- Seals the rim of a plastic fan housing against the flat steel deck above it. The air inside is above room pressure, as it still has to pass the exhaust filters.
- Datum: centre of the housing's rim.
- The rim's outline is 135 x 182 mm with 24 mm corners. The wall under it is 2.5 mm thick, and a flat flange runs on outward.
- Round spacers, 8 mm across, hold the flange 2 mm from the deck. They stand at x ±74, y -63 and 67, which leaves 2.5 mm outside the rim's outline.
- It must stay on the housing while that is lifted into place from below.
- Warm, dry air with fine dust; 4,000 a year.

The deck and a moulded flange are never quite flat to each other, so the seal has to follow them under light pressure. Soft foam does that. It is cut 3 mm thick and squeezed to 2 by the spacers, a third of its height, so the nuts that hold the housing on the deck's studs can't crush it.

The ring is 4.7 mm wide. It covers the 2.5 mm wall and runs 2.2 mm out on the flange, just short of the spacers. Its inner edge is flush with the inside of the wall, so no loose foam hangs in the air stream.

Self-adhesive backing holds it on the housing, which is offered up from below. One closed ring has no joint to leak at the corners, as strips would. A steel-rule die cuts it from sheet in one stroke.

The model, in CadQuery:

```python
"""Housing gasket, as cut. The centre of the housing's rim is at x 22.5, y -87; z = 0 lies on the rim, and z points up to the deck."""

import cadquery as cq

GASKET_T = 3
POT = (-45, 90, -178, 4)
POT_WALL = 2.5


def prism(x0, x1, y0, y1, r, height, inset=0.0):
    return (
        cq.Workplane("XY", origin=((x0 + x1) / 2, (y0 + y1) / 2, 0))
        .rect(x1 - x0 - 2 * inset, y1 - y0 - 2 * inset)
        .extrude(height)
        .edges("|Z")
        .fillet(r - inset)
    )


outer = -2.2
inner = POT_WALL

ring = prism(*POT, 24, GASKET_T, inset=outer).cut(prism(*POT, 24, GASKET_T, inset=inner))

result = ring
```
